Two arms, 60 mm apart, lift a robot's parcel tray through slots in the body's roof and swing it 50° to the right; 4,000 are needed yearly. With the hinge axis as datum (Y left, Z up), each turns on a 10 mm shaft in a bush of 12 mm outside diameter, and carries a flat plate at Z 61 with M5 holes at Y 92, 152 and 172; the roof lies between Z 53 and 56, with a slot 11.8 mm wide from Y -13 to 184. A link pulls on a 6 mm cross pin shared by both arms, 40 mm from the axis and 10° right of straight down, and a 10 mm tie pin at (35.6, 5.7) joins them. One arm may see 200 N down at Y 202; a switch senses a 6 mm magnet 24 mm from the axis, in line with the cross pin.

The slot limits thickness, so the arm is 8 mm plate, which leaves 3.8 mm for scatter and lean. A gooseneck gets from the hinge to the plate: a low limb, an upright, and a foot 14 mm deep along the top.

The limb is 16 mm deep. Between hinge hub and tie pin the worst load bends it with 200 N x 182 mm = 36.4 N m. Over 8 x 16² / 6 = 341 mm³ that is 107 MPa, under half the yield of 6061-T6.

The profile is flat, so laser cutting makes it without a die. Hinge, cross-pin and tie-pin holes are then drilled and reamed in one jig, because both arms must match. The two pins press in and make the arms turn as one. Three M5 threads enter the top edge. Each arm has the magnet's seat, so one part serves both places.

The part in FreeCAD (millimetres):

```python
"""Tray arm."""

import math
import FreeCAD as App
import Part
from FreeCAD import Vector

LEAD_IN = 0.4  # chamfer at the mouth of fitted and tapped holes
PRESS = 0.02  # a hole for a pressed pin or ring is reamed or bored so much under size


def toward(u, v, length, angle):
    return u + length * math.cos(math.radians(angle)), v + length * math.sin(math.radians(angle))


ARM_T = 8
TRAY_Z, TRAY_WALL = 148, 3
TRAY_SCREW_YS = (-60, 20)
TRAY_PAD_H = 2
CARRIER_T = 6
CARRIER_TOP_Z, CARRIER_SCREW_Y = TRAY_Z - TRAY_WALL - TRAY_PAD_H, 0
HINGE_Y, HINGE_Z = -152, 76
ARM_W, ARM_BEND_R, ARM_RISE, ARM_UPRIGHT_Y = 16, 22, 14, -64
ARM_FOOT_Y1, ARM_FOOT_H, ARM_TAP_L = 28, 14, 16
ARM_TOP_Z = CARRIER_TOP_Z - CARRIER_T
ARM_HUB_D, TAIL_L, TAIL_ANGLE, TAIL_END_D, MAGNET_R, MAGNET_SEAT_D, MAGNET_L = 24, 40, -100, 18, 24, 6.1, 3
TIE_PIN_D = 10
TIE_PIN_R = 36
TIE_BOSS_D = 22
BUSH_OD = 12
PIN_D = 6
UP = Vector(0, 0, 1)


def lead_in(diameter, mouth, direction):
    """The chamfer at the mouth of a hole that runs along direction."""
    return Part.makeCone(diameter / 2 + LEAD_IN, diameter / 2, LEAD_IN, mouth, direction)


def led_hole(diameter, depth, mouth, direction):
    """A fitted or tapped hole with a lead-in chamfer."""
    return Part.makeCylinder(diameter / 2, depth, mouth, direction).fuse(lead_in(diameter, mouth, direction))


TAIL_AT, MAGNET_AT = Vector(*toward(0, 0, TAIL_L, TAIL_ANGLE)), Vector(*toward(0, 0, MAGNET_R, TAIL_ANGLE))
TIE_PIN_AT = Vector(ARM_UPRIGHT_Y - HINGE_Y, ARM_RISE, 0).normalize() * TIE_PIN_R


def link_outline(big_d, small_d, length):
    """Two round ends joined by their tangents, the small one on +X."""
    lean = math.asin((big_d - small_d) / 2 / length)
    a, b, c, d = [Vector(x + d / 2 * math.sin(lean), side * d / 2 * math.cos(lean), 0) for x, d, side in ((0, big_d, -1), (length, small_d, -1), (length, small_d, 1), (0, big_d, 1))]
    return Part.Face(Part.Wire([
        Part.LineSegment(a, b).toShape(),
        Part.Arc(b, Vector(length + small_d / 2, 0, 0), c).toShape(),
        Part.LineSegment(c, d).toShape(),
        Part.Arc(d, Vector(-big_d / 2, 0, 0), a).toShape(),
    ]))


def corners(solid, x, y):
    """The edges through the thickness, the nearest to (x, y) first."""
    through = [e for e in solid.Edges if len(e.Vertexes) == 2 and abs(e.Vertexes[0].Z - e.Vertexes[1].Z) > ARM_T / 2]
    return sorted(through, key=lambda e: math.hypot(e.CenterOfMass.x - x, e.CenterOfMass.y - y))


def arm_body():
    """The gooseneck about its hinge: X toward the robot's left, Y up."""
    upright, top = ARM_UPRIGHT_Y - HINGE_Y, ARM_TOP_Z - HINGE_Z
    foot_end, foot_under = ARM_FOOT_Y1 - HINGE_Y, top - ARM_FOOT_H
    half = ARM_W / 2
    slope = math.atan2(ARM_RISE, upright)
    side = Vector(-math.sin(slope), math.cos(slope), 0) * half
    inner = Vector(upright - half, (upright - half) * math.tan(slope) + half / math.cos(slope), 0)
    outer = Vector(upright + half, (upright + half) * math.tan(slope) - half / math.cos(slope), 0)
    points = [
        side,
        inner,
        Vector(upright - half, top, 0),
        Vector(foot_end, top, 0),
        Vector(foot_end, foot_under, 0),
        Vector(upright + half, foot_under, 0),
        outer,
        side * -1,
    ]
    body = Part.Face(Part.makePolygon(points + points[:1])).extrude(UP * ARM_T)
    body = body.makeFillet(ARM_BEND_R - half, corners(body, inner.x, inner.y)[:1])
    body = body.makeFillet(ARM_BEND_R + half, corners(body, outer.x, outer.y)[:1])

    link = link_outline(ARM_HUB_D, TAIL_END_D, TAIL_L).extrude(UP * ARM_T)
    link.rotate(Vector(0, 0, 0), UP, TAIL_ANGLE)
    body = body.fuse(link).removeSplitter()
    body = body.fuse(Part.makeCylinder(TIE_BOSS_D / 2, ARM_T, TIE_PIN_AT)).removeSplitter()

    body = body.makeFillet(6, corners(body, TIE_PIN_AT.x, TIE_PIN_AT.y)[:4])
    body = body.makeFillet(8, [corners(body, x, y)[0] for x, y in ((upright + half, foot_under), (ARM_HUB_D / 2, -half), (ARM_HUB_D / 2 - 3, half + 2))])
    return body.makeFillet(2, [corners(body, x, y)[0] for x, y in ((foot_end, foot_under), (foot_end, top), (upright - half, top))])


arm = arm_body()
for at, diameter in ((Vector(0, 0, 0), BUSH_OD), (TAIL_AT, PIN_D - PRESS), (TIE_PIN_AT, TIE_PIN_D - PRESS)):
    arm = arm.cut(led_hole(diameter, ARM_T, at, UP))
    arm = arm.cut(lead_in(diameter, at + UP * ARM_T, UP * -1))
arm = arm.cut(Part.makeCylinder(MAGNET_SEAT_D / 2, MAGNET_L, MAGNET_AT + UP * (ARM_T - MAGNET_L)))
for y in (*TRAY_SCREW_YS, CARRIER_SCREW_Y):
    arm = arm.cut(led_hole(5, ARM_TAP_L, Vector(y - HINGE_Y, ARM_TOP_Z - HINGE_Z, ARM_T / 2), Vector(0, -1, 0)))

result = arm.removeSplitter()
Part.show(result)
```
